This piece carries one end of a turning cross-shaped shaft in a push-together toy worm drive, and passes the worm's thrust to a mounting axle. Taking the shaft's axis as datum, the mounting axle lies 8 mm below it and square to it, and a spare one must fit 8 mm above, parallel to the first. All are acetal cross axles, 4.78 mm over ribs 1.83 mm thick; the shaft turns freely, while the mounting axles are held against turning yet push in by hand, again and again. The worm's end presses on one side with up to 17 N, which tips the piece, and a collar that grips the shaft turns with it on the other side, 0.2 mm clear. Room along the shaft is 8 mm. The shaft hole also takes snap pins, which need a recess of 6.2 x 0.8 mm at each end. It works indoors without grease, in dry and damp rooms; 500,000 are needed a year.

The thrust tips the piece with 17 × 8 = 136 N mm, so the shaft hole must tolerate lean. It is 4.98 mm in the middle and widens by 1° a side to 5.09 mm at the recesses. That admits 0.154 / 3.1, or 2.8°, where a straight bore would cock at 1.8°.

I mould it in ABS, as nylon would swell and lose its grip. The mould opens along the cross holes, and a slide on each side forms the bearing and the pockets. Two 1.0 mm cheeks and a 1.2 mm web tie the 7.4 mm sleeve to a barrel above and below, which keeps the walls even.

Each cross hole is slightly oval: 4.73 mm over one pair of ribs, 0.05 mm tight, and 4.86 mm over the other, so the barrel bends round the axle. The 6.6 mm waist leaves nearly 0.9 mm of wall for the ABS to fill. Flared mouths let the axle in from either side. The front cheek has a shallow dish and dimple.

The part in FreeCAD (millimetres):

```python
"""Long connector."""

import math

import FreeCAD as App
import Part
from FreeCAD import Vector

GRID = 8
PLAY = 0.2  # a piece of whole units is this much shorter than its room on the grid
UNIT = GRID - PLAY
AXLE_D, RIB, RIB_R = 4.78, 1.83, 0.25  # the system's axles measure 4.75 to 4.80 over ribs of 1.80 to 1.85
COUNTERBORE_D = 6.2
COUNTERBORE_DEPTH = 0.8
GRIP = 0.05
TIP_ROOM, FLANK_ROOM = 0.08, 0.07  # at the other tips and the gripped ribs' flanks, which move in
CLEARANCE = 0.2  # in the bearing, which is wider than the standard pin hole
LEAD_IN = 0.15  # flare at both mouths of a gripping hole
GRIP_LAND = 0.75  # share of a gripping hole that runs straight, between its lead-ins
BOSS_D = 7.4
FLANGE = 1.2
FULL_WAIST_D = 6.6  # a long waist is this wide over the axle's ribs, so that ABS fills it
WAIST_L = UNIT - 2 * FLANGE
EDGE_R = 0.15
LONG_BARRELS = (-GRID, GRID)
WEB, WEB_R = 1.2, 0.3  # between sleeve and barrel
DIMPLE_D, DIMPLE_DEPTH = 1, 0.3
DISH_D, DISH_DEPTH = 4.6, 0.1
DRAFT = 1  # of the bearing, in degrees a side

X, Y, Z = Vector(1, 0, 0), Vector(0, 1, 0), Vector(0, 0, 1)


def circles(shape):
    """The circular edges of a shape."""
    return [e for e in shape.Edges if isinstance(e.Curve, Part.Circle)]


def uprights(shape):
    """The edges of a shape that run along Z."""
    return [e for e in shape.Edges if abs(e.tangentAt(e.FirstParameter).z) > 0.9]


def mirrored(points):
    """Half a profile, followed by its mirror image."""
    return points + [(r, -z) for r, z in reversed(points)]


def tip_fillet(reach, half, corner):
    """Start, middle and end of the fillet from the arc at a rib's tip, on X, to the rib's flank."""
    sag = reach - corner
    radius = (sag**2 + half**2) / (2 * sag)
    arc_centre = Vector(reach - radius, 0, 0)
    rise = half - RIB_R
    centre = arc_centre + Vector(math.sqrt((radius - RIB_R) ** 2 - rise**2), rise, 0)
    out = (centre - arc_centre).normalize()
    return [centre + d * RIB_R for d in (out, (out + Y).normalize(), Y)]


def oval_cross(grip, flare):
    """The section of a gripping hole: tighter than the axle along Y, and clear of it along X."""
    a, b = (AXLE_D + TIP_ROOM) / 2 + flare, (AXLE_D - grip) / 2 + flare
    # Half the width of the ribs along Y and along X, and where their flanks meet the oval
    w, h = (RIB + FLANK_ROOM) / 2 + flare, RIB / 2 + flare
    x, y = a * math.sqrt(1 - (h / b) ** 2), b * math.sqrt(1 - (w / a) ** 2)
    inset = RIB_R * (1 - math.sqrt(0.5))
    quarter = (
        tip_fillet(a, h, x)
        + [Vector(w + RIB_R, h, 0), Vector(w + inset, h + inset, 0), Vector(w, h + RIB_R, 0)]
        + [Vector(p.y, p.x, 0) for p in reversed(tip_fillet(b, w, y))]
    )
    points = []
    for sx, sy, tip in (
        (1, 1, Vector(0, b, 0)),
        (-1, 1, Vector(-a, 0, 0)),
        (-1, -1, Vector(0, -b, 0)),
        (1, -1, Vector(a, 0, 0)),
    ):
        turn = quarter if sx == sy else quarter[::-1]
        points += [Vector(sx * p.x, sy * p.y, 0) for p in turn] + [tip]
    points.append(points[0])
    outline = []
    for i in range(0, 40, 10):
        p = points[i : i + 11]
        outline += [
            Part.Arc(p[0], p[1], p[2]),
            Part.LineSegment(p[2], p[3]),
            Part.Arc(p[3], p[4], p[5]),
            Part.LineSegment(p[5], p[6]),
            Part.Arc(p[6], p[7], p[8]),
            Part.Arc(p[8], p[9], p[10]),
        ]
    return Part.Wire([curve.toShape() for curve in outline])


def land_end(length):
    """How far a gripping hole runs straight on each side of its middle."""
    return GRIP_LAND * length / 2


def gripping_hole(length, grip=GRIP):
    """An oval cross hole along Z. The axle springs the wall round, which then grips from lead-in to lead-in."""
    sections = [
        oval_cross(grip, flare).translated(Vector(0, 0, z))
        for flare, z in mirrored([(LEAD_IN, length / 2), (0, land_end(length))])
    ]
    return Part.makeLoft(sections, True, True)


def pin_hole(diameter, length, draft):
    """The room of a round hole along Z, counterbored at both ends for the system's snap pins."""
    widening = length / 2 * math.tan(math.radians(draft))
    half = Part.makeCone(diameter / 2, diameter / 2 + widening, length / 2).fuse(
        Part.makeCylinder(
            COUNTERBORE_D / 2, COUNTERBORE_DEPTH, Vector(0, 0, length / 2 - COUNTERBORE_DEPTH)
        )
    )
    return half.fuse(half.mirror(Vector(0, 0, 0), Z))


def barrel(waist_d):
    """A waist of this diameter between two flanges along Z."""
    waist = Part.makeCylinder(waist_d / 2, WAIST_L, Vector(0, 0, -WAIST_L / 2))
    flanges = [
        Part.makeCylinder(BOSS_D / 2, FLANGE, Vector(0, 0, z))
        for z in (WAIST_L / 2, -UNIT / 2)
    ]
    body = waist.multiFuse(flanges).removeSplitter()
    return body.makeFillet(EDGE_R, circles(body))


def connector(heights):
    """A bearing sleeve along X, tied by two cheeks and a web to a barrel along Y at each height."""
    low, high = min(*heights, 0), max(*heights, 0)
    cheek = (BOSS_D - WAIST_L) / 2
    block = Part.makeCylinder(BOSS_D / 2, UNIT, Vector(0, 0, -UNIT / 2))
    block = block.makeFillet(EDGE_R, circles(block)).rotated(Vector(0, 0, 0), Y, 90)

    beam = Part.makeBox(
        WEB, WAIST_L + cheek, high - low, Vector(-WEB / 2, -(WAIST_L + cheek) / 2, low)
    )
    for y in (-BOSS_D / 2, WAIST_L / 2):
        plate = Part.makeBox(BOSS_D, cheek, high - low, Vector(-BOSS_D / 2, y, low))
        beam = beam.fuse(plate.makeFillet(EDGE_R, uprights(plate)))
    beam = beam.removeSplitter()
    beam = beam.makeFillet(
        WEB_R, [e for e in uprights(beam) if abs(e.CenterOfMass.x) < WEB]
    )
    block = block.fuse(beam)

    for z in heights:
        block = block.fuse(
            barrel(FULL_WAIST_D).rotated(Vector(0, 0, 0), X, -90).translated(Vector(0, 0, z))
        )
        block = block.cut(
            gripping_hole(UNIT).rotated(Vector(0, 0, 0), X, -90).translated(Vector(0, 0, z))
        )
    # The bearing widens toward both ends, so that it doesn't cock when the thrust leans the connector
    block = block.cut(
        pin_hole(AXLE_D + CLEARANCE, UNIT, DRAFT).rotated(Vector(0, 0, 0), Y, 90)
    )
    # The dimple in the front cheek is only a recess: the gate is on a rear rim
    return block.cut(
        Part.makeCylinder(DIMPLE_D / 2, DIMPLE_DEPTH, Vector(0, -BOSS_D / 2, 0), Y)
    )


# A shallow dish round the dimple
result = (
    connector(LONG_BARRELS)
    .cut(Part.makeCylinder(DISH_D / 2, DISH_DEPTH, Vector(0, -BOSS_D / 2, 0), Y))
    .removeSplitter()
)
Part.show(result)
```
